A 220 g battery is strapped to the flat carbon roof of a quadcopter. It must not slide or chafe, and at full throttle it presses down with 16 N. Design what lies between them, 3,000 a year.

From mid-body, x to the tail: the roof is 33 mm wide up to x = 22.5, and narrows from 24.8 mm at x = 36.8 to 21.6 mm at x = 55. Screw heads 5.7 mm across and 1.65 mm high sit at (29.5, ±15). Other plates end at x = -24.2.

Keep these roof windows open, mirrored in y:
- (-20.2, 12), (-16.8, 1.9), (-5.6, 1.9)
- (-9.5, 10.8), (2, 2.8), (13.6, 10.8)
- (9.8, 1.9), (21, 1.9), (24, 12.1)

One more lies on the centre line: (29.3, 0), (34.7, ±6.3), (48.9, ±5), (47.3, 0). Corner radii are 0.8 to 2 mm. It gets wet, and must stay put when the battery is off.

Grip and a soft face point to rubber. I use 2 mm CR sheet, which stands the weather, with its own adhesive film so that it stays on the roof without the battery. At 2 mm it carries the battery 0.35 mm above the screw heads, and 16 N on some 1,500 mm² of rubber takes up only about 0.01 mm of that.

The shape is flat, so a steel-rule die cuts the outline and all seven windows in one stroke. The windows repeat the roof's exactly, so no rubber hangs over an opening.

The pad is 74 mm long and 31.2 mm wide at the front, which leaves 0.9 mm of roof showing on each side. It starts at x = -23.7, half a millimetre behind the plates in front. At the two screw heads the outline steps inwards and passes them with 0.7 mm to spare, so they can be undone with the pad in place. From there it narrows with the roof towards the tail.

The model, in CadQuery:

```python
"""Battery pad."""

import cadquery as cq

PAD_T = 2
DECK_WINDOWS = [[(-20.2, 12, 0.8), (-16.8, 1.9, 0.8), (-5.6, 1.9, 0.8)],
                [(-9.5, 10.8, 0.8), (2, 2.8, 1), (13.6, 10.8, 0.8)],
                [(9.8, 1.9, 0.8), (21, 1.9, 0.8), (24, 12.1, 0.8)]]
LEAD_WINDOW_HALF = [(29.3, 0, 1.2), (34.7, 6.3, 1.2), (48.9, 5, 1.2), (47.3, 0, 2)]
PAD_HALF = [(-23.7, 15.6, 0.5), (25.8, 15.6, 0.8), (26.6, 10.4, 3.5), (31.3, 10.4, 2), (33, 11.9, 1), (50.6, 10.4, 1.5)]


def flipped(corners):
    """The same corners on the other side of the long axis, in the opposite order."""
    return [(x, -y, *rest) for x, y, *rest in reversed(corners)]


def whole(half):
    return half + flipped([corner for corner in half if corner[1]])


def plate(corners):
    """A polygonal plate whose corners each have their own radius."""
    body = cq.Workplane("XY").polyline([corner[:2] for corner in corners]).close().extrude(PAD_T)
    for x, y, radius in corners:
        body = body.edges(cq.selectors.NearestToPointSelector((x, y, PAD_T / 2))).fillet(radius)
    return body


def deck_window_corners():
    """The windows that the top plate and the battery pad share."""
    return [*DECK_WINDOWS, *map(flipped, DECK_WINDOWS), whole(LEAD_WINDOW_HALF)]


pad = plate(whole(PAD_HALF))
for window in deck_window_corners():
    pad = pad.cut(plate(window))

result = pad
```
